We need the outer body of a wedge-shaped magnetic toy module that serves as a head or as a bend in a figure's back.

- Two long faces, 60 x 26 mm, meet at a 30 degree nose. Toy blocks seat on them, so they must be flat and, but for the lace holes, unbroken.
- Datum: middle of the back face, z toward the nose, x across the long faces.
- The lid forms the back, 31 x 26 and 1.5 thick at its rim. Its spigot reaches z = 3, set 1.85 in from the outside.
- A 7 mm ball magnet lies behind each long face at x = ±4.4, z = 25, in the liner's cup. It must turn freely, its pole within 1 mm of the outside.
- The liner's ends lie 1.75 in from the long faces. Its lace tube runs along x at y = 4, z = 19, for a 3.5 mm lace. Up to z = 13 the liner is cut away beyond x = ±10, from y = 7 to 11; it must fit one way only.
- 110 N press, 850 mm drops, washing. 10,000 a year.

Flat, unbroken long faces rule out a joint along the nose, so the shell is one ABS moulding, open at the back and drawn nose first. The 30 degree taper releases the long faces, which need no extra draft. Only the two flat sides get 0.6 degrees. Two side cores make the lace mouths, 4.65 mm at their least.

Walls are 1.7 mm. Behind each long face a round-ended pocket, 7.4 mm across, thins the wall to 0.8 mm over the magnet's pole and gives the ball 0.4 mm of play to turn in. The pockets open toward the back, so they draw with the core.

A 1 mm rib stands on each inner flank at y = 9, reaching in to x = ±10.3. The liner's cutaways clear these ribs by 0.3 mm at the spigot and, as the ribs are drafted, by 0.2 mm at their nose end, while a liner turned round runs onto them. Outer edges are rounded to 1.5 mm, and the shell ends at z = 1.5, where the rounding of the back edge is widest.

The model, in FreeCAD:

```python
"""Wedge shell."""

from math import cos, radians, sin, tan
import FreeCAD as App
import Part
from FreeCAD import Vector

SIDE = 30.0                                   # edge of the hexagon that two blocks make
DEPTH = SIDE * sin(radians(60))               # a block's long face to its short face
THICK = 26.0
EDGE_R = 1.5
BORE = 4.8                                    # stringing bore
DRAFT = 0.6                                   # degrees; blocks and wedges have it outside only on the sides that never mate
WALL = 1.7                                    # blocks, wedges and seats: 21 MPa under a thumb's 110 N
LIMB_WALL = 2.0                               # with OVERRUN, how far inside the long faces the lace mouths start
RIB = 1.0
INSIDE_R = 0.5
PLAY = 0.15
SPIGOT_H = 1.5
OVERRUN = 1.0                                 # how far a feature runs on into its neighbour
SMALL_BALL = 7.0                              # N52, in the wedge: 5.6 N on a block's ball
SKIN = 0.8
BALL_PLAY = 0.4                               # lets a ball turn its poles to any neighbour
SMALL_POCKET = SMALL_BALL + BALL_PLAY
SMALL_POCKET_IN = SKIN + SMALL_POCKET / 2
CAGE_L = 12.0
NOSE = 30                                     # degrees
WEDGE_L = 2 * SIDE * cos(radians(NOSE / 2))
WEDGE = (4 * SIDE * sin(radians(NOSE / 2)), WEDGE_L, 90 - NOSE / 2)
WEDGE_SEAT = 33.0                             # sharp nose to the magnet of a long face
WEDGE_BORE_Y, WEDGE_BORE_Z = 4.0, 19.0
WEDGE_KEY_X, WEDGE_KEY_Y = 10.3, 9.0          # a rib on each flank lets the liner in one way only
FLIP = App.Rotation(Vector(1, 0, 0), 180)
SEAM = EDGE_R                                 # lid to shell, where the rounded back edge is widest
OVER_SPIGOT = EDGE_R + SPIGOT_H + PLAY


def wedge_face(side, under=0.0):
    """The seat on one of a wedge's long faces, or a point under it."""
    face = App.Placement(Vector(0, 0, WEDGE_L), App.Rotation(Vector(0, 1, 0), side * WEDGE[2]))
    return face.multVec(Vector(side * WEDGE_SEAT, 0, -under))


def cross_mouths(y, z, reach):
    """Where the two mouths of a cross bore start, inside the wall, and which way they run."""
    return [(Vector(way * (reach - LIMB_WALL - OVERRUN), y, z), Vector(way, 0, 0)) for way in (1, -1)]


WEDGE_MOUTHS = cross_mouths(WEDGE_BORE_Y, WEDGE_BORE_Z, (WEDGE_L - WEDGE_BORE_Z) * tan(radians(NOSE / 2)))


def polygon_face(points):
    return Part.Face(Part.makePolygon(points + points[:1]))


def prism(shape, inset=0.0):
    """A block or wedge with rounded edges; with an inset, the room inside it, open at the main face."""
    length, height, flank = shape
    slope = tan(radians(flank))
    half, top = length / 2 - inset / sin(radians(flank)), height - inset
    crown = [(half - top / slope, top), (top / slope - half, top)] if half * slope > top + EDGE_R else [(0, half * slope)]
    profile = polygon_face([Vector(x, -THICK, z) for x, z in [(-half, 0), (half, 0)] + crown])
    body = profile.extrude(Vector(0, 2 * THICK, 0))

    low = THICK / 2 - inset
    high = low - 2 * SIDE * tan(radians(DRAFT))
    sides = polygon_face([Vector(-length, y, z)
                          for y, z in [(-low, 0), (low, 0), (high, 2 * SIDE), (-high, 2 * SIDE)]])
    body = body.common(sides.extrude(Vector(2 * length, 0, 0)))
    if inset:
        return body.makeFillet(INSIDE_R, [e for e in body.Edges if e.CenterOfMass.z > PLAY])
    return body.makeFillet(EDGE_R, body.Edges)


def pocket(ball):
    """A round-bottomed, drafted hole for a ball: centred on the ball, open toward +z."""
    r = (ball + BALL_PLAY) / 2
    start, bottom = Vector(r, 0, 0), Vector(0, 0, -r)
    arc = Part.Arc(start, Vector(r * cos(radians(45)), 0, -r * sin(radians(45))), bottom).toShape()
    lines = Part.makePolygon([bottom, Vector(0, 0, DEPTH),
                              Vector(r + DEPTH * tan(radians(DRAFT)), 0, DEPTH), start])
    profile = Part.Face(Part.Wire([arc] + lines.Edges))
    return profile.revolve(Vector(0, 0, 0), Vector(0, 0, 1), 360)


def mouth(start, direction, diameter=BORE - PLAY, draft=DRAFT):
    """A hole that is drafted for its core, such as one end of a stringing bore: from that point outward."""
    length = 2 * SIDE
    return Part.makeCone(diameter / 2, diameter / 2 + length * tan(radians(draft)), length, start, direction)


def key_rib(side):
    """The room that a rib takes, drafted wider toward the nose."""
    x = side * (WEDGE_KEY_X + CAGE_L / 2)
    sections = []
    for rise in (0, DEPTH):
        grow = rise * tan(radians(DRAFT))
        dx, dy, z = CAGE_L / 2 + grow, RIB / 2 + grow, OVER_SPIGOT + rise
        sections.append(Part.makePolygon([
            Vector(x - dx, WEDGE_KEY_Y - dy, z),
            Vector(x + dx, WEDGE_KEY_Y - dy, z),
            Vector(x + dx, WEDGE_KEY_Y + dy, z),
            Vector(x - dx, WEDGE_KEY_Y + dy, z),
            Vector(x - dx, WEDGE_KEY_Y - dy, z),
        ]))
    return Part.makeLoft(sections, True, True)


room = prism(WEDGE, WALL)
for side in (-1, 1):
    room = room.cut(key_rib(side))

below_seam = Part.makeBox(4 * SIDE, 4 * SIDE, SIDE, Vector(-2 * SIDE, -2 * SIDE, SEAM - SIDE))
shell = prism(WEDGE).cut(below_seam)
shell = shell.cut(room)
for side in (-1, 1):
    place = App.Placement(wedge_face(side, SMALL_POCKET_IN), FLIP)
    shell = shell.cut(pocket(SMALL_BALL).transformed(place.toMatrix()))
for start, direction in WEDGE_MOUTHS:
    shell = shell.cut(mouth(start, direction))

result = shell
Part.show(result)
```
